An underwater vehicle stands on two upright skids, with a ducted propeller outboard of each at the stern. This part ties the skids together low down and keeps rocks and ropes off the ducts from below.

Datum: centre plane x = 0, y aft, z up from the ground.

- Skids: inner faces at x = ±62.3, 12.7 thick. Each has 5.5 mm holes at y = 245.5 and 302, z = 52.75.
- From y = 325 to 389 each skid's underside is at z = 57.5, so the part can pass beneath it.
- Ducts: axes at x = ±120, z = 118, outside radius 56.5, from y = 408 to 452. Do not touch them.
- A vertical propeller, 91 across with its axis at x = 0, y = 215, blows down over the front edge, so keep the area seen from above small.
- A gripper's tube lies below, along x = 0, with its top at z = 45; with the elbow of its lead it ends at y = 270. The lead, 5 mm thick, comes up through the part near x = 18, y = 263.
- Knocks of 30 N, up or down, at the outer ends.
- Salt water, -10 to 50 °C.
- 200 a year.

The guard has to be tough, rustproof and nearly weightless in water, and all its interfaces lie at one level. A plate of 19 mm HDPE, routed to outline and milled down to 9.5 mm ahead of y = 280, does this without a tool.

Its top lies at z = 57.5, 4 mm below the ducts' lowest point. Its underside is at z = 48 in front, 3 mm above the gripper's tube, and at z = 38.5 from y = 280 aft. Four M5 threads, 12.5 deep, are tapped into its edges at the skids' holes, with 2.25 mm of plate above each, and as much below the front two.

Behind the screws it passes under the skids and spreads into two curved horns, which end near y = 460, just past the ducts. The horns narrow from about 17 mm at the root to 9 near the end. A 30 N knock at the end, 100 mm from the root, bends them to about 3 MPa; HDPE yields near 25 at 20 °C and near 15 at 50.

At 9.5 mm throughout, the guard is too limp for that knock. Upwards the horn itself bends and twists by some 13 mm at 20 °C, and the plate between its root, the skid and the screws adds about 8. So the end lifts about 20 mm, and 40 at 50 °C, where HDPE is half as stiff, and the duct is only 15 mm above. Downwards the skids give no support, and the strip beside the window, 16.3 wide, carries the knock to the screws at y = 302: with 156 mm of lever and the thread's hole, that makes up to 22 MPa. So all of it aft of y = 280 is 19 mm thick. The ends then lift about 7 mm at 50 °C, which clears the ducts, and the strip sees 12 MPa at most, where it thins at y = 280.

A window of 92 x 112 with 15 mm corners takes about 100 cm² out of the area seen from above, and lets the gripper's lead through. Most of it lies behind the vertical propeller's jet; the 18 mm bar ahead of it still covers about 13 of the jet's 65 cm².

The part in CadQuery (millimetres):

```python
"""Lower guard."""

import math
import cadquery as cq

PITCH = {2: 0.4, 2.5: 0.45, 3: 0.5, 4: 0.7, 5: 0.8, 6: 1, 10: 1}
PLATE = 9.5
SKID_X = 75
SKID_T = 12.7
SKID_IN = SKID_X - SKID_T
SHELF = 48  # underside of the guard's thin front
SHELF_MID = SHELF + PLATE / 2
STEP_Y, AFT_PLATE = 280, 19  # thicker from here aft, so that a knock doesn't lift the horns into the ducts
AFT_SHELF = SHELF + PLATE - AFT_PLATE
GUARD_ROOT = (328, 385)
GUARD_SCREWS_Y = (245.5, 302)
SKID_TAP = 12.5
GUARD_EDGE = [(SKID_IN, 234), (SKID_IN, GUARD_ROOT[0], 3.2), (102, GUARD_ROOT[0], 35), (153, 396, 70), (155, 438, 45), (147, 460, 3), (139, 457, 3), (146, 435, 40), (143, 402, 45),
              (108, 365, 25), (82, 372, 10), (74, GUARD_ROOT[1], 6)]
GUARD_WINDOW, GUARD_WINDOW_Y = (92, 112, 15), 308


def outline(corners, plane):
    """A closed outline with rounded corners, as a wire on the plane."""
    wire = plane
    points = [cq.Vector(*c[:2]) for c in corners]
    for k, corner in enumerate(corners):
        here = points[k]
        back, on = (points[k - 1] - here).normalized(), (points[(k + 1) % len(points)] - here).normalized()
        radius, half = (corner[2] if len(corner) > 2 else 0), back.getAngle(on) / 2
        reach = radius / math.tan(half)
        start, end = here + back * reach, here + on * reach
        wire = wire.lineTo(start.x, start.y) if k else wire.moveTo(start.x, start.y)
        if radius:
            middle = here + (back + on).normalized() * (radius / math.sin(half) - radius)
            wire = wire.threePointArc((middle.x, middle.y), (end.x, end.y))
    return wire.close()


def both(half):
    """An outline that is symmetric about u = 0, from its half."""
    return [*half, *((-c[0], *c[1:]) for c in reversed(half))]


def level(z):
    return cq.Workplane("XY", origin=(0, 0, z))


def tap(side, ys, z, x, size, depth):
    """Blind tapped holes at the major diameter, drilled two pitches deeper."""
    face = cq.Workplane("YZ", origin=(side * x, 0, 0)).pushPoints([(y, z) for y in ys])
    thread = face.circle(size / 2).extrude(-side * depth)
    drill = face.circle(round(size - PITCH[size], 2) / 2).extrude(-side * (depth + 2 * PITCH[size]))
    return thread.union(drill)


guard = outline(both(GUARD_EDGE), level(AFT_SHELF)).extrude(AFT_PLATE)
guard = guard.cut(level(AFT_SHELF).center(0, STEP_Y - 50).rect(2 * SKID_X, 100).extrude(SHELF - AFT_SHELF))  # clears the gripper
width, height, radius = GUARD_WINDOW
guard = guard.cut(level(AFT_SHELF).center(0, GUARD_WINDOW_Y).rect(width, height).extrude(AFT_PLATE).edges("|Z").fillet(radius))
for side in (1, -1):
    guard = guard.cut(tap(side, GUARD_SCREWS_Y, SHELF_MID, SKID_IN, 5, SKID_TAP))

result = guard
```
